A robot's electronics box turns on a slewing bearing, and this part joins the two through the lid of the body. Heights are from the top face of the bearing's turning ring, which has a 196 mm bore and eight M8 threads on a 220 mm circle. The bearing's fixed ring lies inside that bore, 4 mm lower. The lid's top is at 5.5 mm, with a 243 mm opening. A rubber V-ring of 225 mm free bore, 8 mm high, is to turn with this part and run on the lid. The box's 2 mm floor begins at 20 mm and has a 204.3 mm hole; on it lies a plate with a ring groove, 180 to 204 mm across, 2.5 deep. Cables pass up the middle. The load is 630 N down, 200 N m of tilt and 120 N m of twist. Two are needed a year.

Everything here is round and has to run true, so it is turned from thick-walled 6061 tube, which saves boring out a solid disc.

The body is 20 mm high and 238 mm across. That stretches the V-ring by 6 % so that it grips, and leaves 2.5 mm to the lid's opening. A spigot at each end centres the neighbours. The lower one is 3 mm deep in the bearing's bore, 1 mm short of the fixed ring. The upper one is 4 mm high, through the floor and 2 mm into the plate's groove, so that the screws need not locate anything.

Eight 9 mm holes let long M8 screws clamp plate, floor and ring to the bearing in one go. The tilt adds about 450 N to the worst screw. The 186 mm bore leaves the middle free for cables.

The part in OpenSCAD (millimetres):

```openscad
// Turret ring.

$fn = 96;

CLEAR_M8 = 9;
EDGE = 0.5;                                     // lead-in chamfer
eps = 0.01;

function circle_of(count, across, start = 0) =
    [for (k = [0 : count - 1])
        let (a = start + 360 * k / count)
        across / 2 * [cos(a), sin(a)]];

SHEET = 2;
FRAME_TOP = 514;
PLATE_T = 10;
SLEW_Z = FRAME_TOP + PLATE_T;
SLEW_RACE = 196;
SLEW_H = 30;
SLEW_STEP = 4;
SLEW_OUTER_SCREWS = circle_of(8, 220, 22.5);
TURRET_RING_Z = SLEW_Z + SLEW_STEP + SLEW_H;
TURRET_RING_D = 238;
TURRET_RING_BORE = 186;
TURRET_RING_PILOT = 204;
BOX_Z = 578;
BOX_FLOOR = BOX_Z + SHEET;

// Round holes that go down from z = top.
module holes(points, d, depth, top) {
    for (p = points)
        translate([p[0], p[1], top - depth - eps])
            cylinder(d = d, h = depth + 2 * eps);
}

// The turned piece's half section, with a chamfer on each outer corner.
module turret_ring_section() {
    bore = TURRET_RING_BORE / 2;
    race = (SLEW_RACE - 0.1) / 2;
    rim = TURRET_RING_D / 2;
    pilot = (TURRET_RING_PILOT - 0.1) / 2;
    bottom = -3;
    shoulder = BOX_Z - TURRET_RING_Z;
    top = BOX_FLOOR + 2 - TURRET_RING_Z;

    polygon([
        [bore + EDGE, bottom],
        [race - EDGE, bottom], [race, bottom + EDGE],
        [race, 0],
        [rim - EDGE, 0], [rim, EDGE],
        [rim, shoulder - EDGE], [rim - EDGE, shoulder],
        [pilot, shoulder],
        [pilot, top - EDGE], [pilot - EDGE, top],
        [bore + EDGE, top], [bore, top - EDGE],
        [bore, bottom + EDGE]
    ]);
}

difference() {
    rotate_extrude($fn = 360)
        turret_ring_section();
    holes(SLEW_OUTER_SCREWS, CLEAR_M8, BOX_Z - TURRET_RING_Z, BOX_Z - TURRET_RING_Z);
}
```
